- Gearbox body between a robot's forearm and its wrist tube. Datum: the forearm's front face; forward is plus.
- Forearm: Ø220 face, Ø184 bore 6 deep, ten M8 threads on a 200 circle at 30° steps, none on the pinions' line.
- Wrist tube at 82 mm: Ø220 flange, Ø135.87 spigot 4 long, matching M8 holes, four 6.6 holes at 45° to the pinions' line, and a hole for the 6 × 16 dowel that clocks the two, 84 mm from centre and 105° from a pinion, anticlockwise as seen from the front.
- Two pinions, Ø30, 76.5 mm either side of centre; bearings 15 × 32 × 9 at 23 to 32; Ø14 shanks leave rearward through seals 14 × 24 × 7.
- Centre: two Ø129 wheels ahead of 32; bearing 30 × 47 × 9 at 23 to 32.
- Motor behind, face at -5: Ø80 pilot, four M6 on a 115 circle, 9 kg. It has its own shaft seal, and drives a Ø16 shaft that runs forward through the centre.
- Carries 1,440 N m of payload bending. Grease-filled, refillable; stays shut off the forearm.
- 300 a year.

Nearly every face is round about one axis, so this is turned from 6061 bar, and only the pinions' rooms and seats are milled. It weighs about 6 kg; steel would add 12 kg far out on the arm.

A floor at 32 mm separates gears from motor. Ahead of it the room is Ø136, which clears the wheels by 3.5 mm and takes the tube's spigot. The pinions get side pockets of Ø38 that leave 14.5 mm to the outside. All three bearing seats open at the floor with lead-ins, since the housing slides over bearings already on their shafts. The shaft seals press in from behind.

The payload's bending goes through the ring outside the gears, which ten long M8 screws clamp. The pinions take the top and bottom places, so the worst screw sits 86.6 mm from the bending axis and gets 1,440 × 0.0866 / (4 × 0.1²) = 3.1 kN. Four M6 threads between them hold the tube on when the unit is off the arm. Two M12 × 1.5 threads, on opposite sides, take filler and drain plugs.

The part in CadQuery (millimetres):

```python
"""Input housing."""

import cadquery as cq

PRESS, SLIP, PILOT_SLIP = 0.02, 0.04, (0.13, 0.2)  # on the diameter
PITCH = {6: 1, 12: 1.5}
CLEAR = {8: 9}
BEARINGS = {"6002": (15, 32, 9), "6906": (30, 47, 9)}
SEALS = {"Pinion seal": (14, 24, 7)}
SHAFT_OFFSET = 1.5 * (18 + 84) / 2
MOTOR_PILOT, MOTOR_BOLT_R = 80, 57.5
NOSE_R = 110
NOSE_BOLT_R = 100
NOSE_PILOT_R = 92
HOUSING_L, HOUSING_FLOOR, GEAR_ROOM_R = 82, 32, 68


def easy(d):
    """The radius of an H7 bore in which a bearing's ring or a pilot slides."""
    return (d + SLIP / 2) / 2


def turn(profile):
    """Revolves (radius, z) points about z."""
    return cq.Workplane("XZ").polyline(profile).close().revolve(360, (0, 0, 0), (0, 1, 0))


def tapped(thread, depth):
    """A tapped hole's tool, going down from the origin."""
    pitch = PITCH[thread]
    r = (thread - pitch) / 2
    bottom = -depth - 3 * pitch
    return turn([(0, bottom - 0.6 * r), (r, bottom), (r, -depth), (thread / 2, -depth), (thread / 2, 0), (0, 0)])


def bolt_circle(tool, plane, radius):
    """Four of a tool on a bolt circle, straddling x."""
    return (
        cq.Workplane(plane)
        .polarArray(radius, 45, 360, 4)
        .eachpoint(lambda loc: tool.val().moved(loc), useLocalCoordinates=True, combine=False)
    )


TOP = cq.Plane((0, 0, HOUSING_L), (1, 0, 0), (0, 0, 1))
BOTTOM = cq.Plane((0, 0, -5), (1, 0, 0), (0, 0, -1))

HOUSING_SEAT_R = easy(BEARINGS["6906"][1])
SEAT_Z = HOUSING_FLOOR - 9.2
PILOT_R = NOSE_PILOT_R - PILOT_SLIP[0] / 2

outside = [
    (PILOT_R - 0.8, -5),
    (PILOT_R, -4.2),
    (PILOT_R, 0),
    (NOSE_R, 0),
    (NOSE_R, HOUSING_L - 0.8),
    (NOSE_R - 0.8, HOUSING_L),
]
inside = [
    (MOTOR_PILOT / 2 + 0.6, -5),
    (MOTOR_PILOT / 2, -4.4),
    (MOTOR_PILOT / 2, 1),
    (20.5, 1),
    (20.5, SEAT_Z),
    (HOUSING_SEAT_R, SEAT_Z),
    (HOUSING_SEAT_R, HOUSING_FLOOR - 0.8),
    (HOUSING_SEAT_R + 0.8, HOUSING_FLOOR),
    (GEAR_ROOM_R, HOUSING_FLOOR),
    (GEAR_ROOM_R, HOUSING_L - 0.6),
    (GEAR_ROOM_R + 0.6, HOUSING_L),
]
housing = turn(outside + inside[::-1])

# seal seat, shank hole, pinion bearing seat and pinion room
seal_r = SEALS["Pinion seal"][1] / 2
seal_top = -5 + SEALS["Pinion seal"][2] + 1
bearing_r = easy(BEARINGS["6002"][1])
pinion = turn(
    [
        (0, -5),
        (seal_r + 0.8, -5),
        (seal_r, -4.2),
        (seal_r, seal_top),
        (11, seal_top),
        (11, SEAT_Z),
        (bearing_r, SEAT_Z),
        (bearing_r, HOUSING_FLOOR - 0.8),
        (bearing_r + 0.8, HOUSING_FLOOR),
        (19, HOUSING_FLOOR),
        (19, HOUSING_L),
        (0, HOUSING_L),
    ]
)
for x in (SHAFT_OFFSET, -SHAFT_OFFSET):
    housing = housing.cut(pinion.translate((x, 0, 0)))

# Ten of twelve places: the pinions take the other two.
nose_bolts = (
    cq.Workplane("XY", origin=(0, 0, -1))
    .polarArray(NOSE_BOLT_R, 30, 120, 5)
    .circle(CLEAR[8] / 2)
    .polarArray(NOSE_BOLT_R, 210, 120, 5)
    .circle(CLEAR[8] / 2)
    .extrude(HOUSING_L + 2)
)
housing = housing.cut(nose_bolts)

housing = housing.cut(bolt_circle(tapped(6, 16), BOTTOM, MOTOR_BOLT_R))

# These keep the wrist's input gearbox shut when it is off the forearm.
housing = housing.cut(bolt_circle(tapped(6, 19), TOP, NOSE_BOLT_R))

dowel_r, drill_r = (6 - PRESS) / 2, 2.9
dowel = turn([(0, -8 - 0.6 * drill_r), (drill_r, -8), (dowel_r, -8), (dowel_r, 0), (0, 0)])
housing = housing.cut(dowel.translate((84, 0, HOUSING_L)).rotate((0, 0, 0), (0, 0, 1), 105))

oil_plug = tapped(12, 19)
for side in (1, -1):
    housing = housing.cut(
        oil_plug.rotate((0, 0, 0), (0, 1, 0), side * 90).translate((side * NOSE_R, 0, 54))
    )

result = housing
```
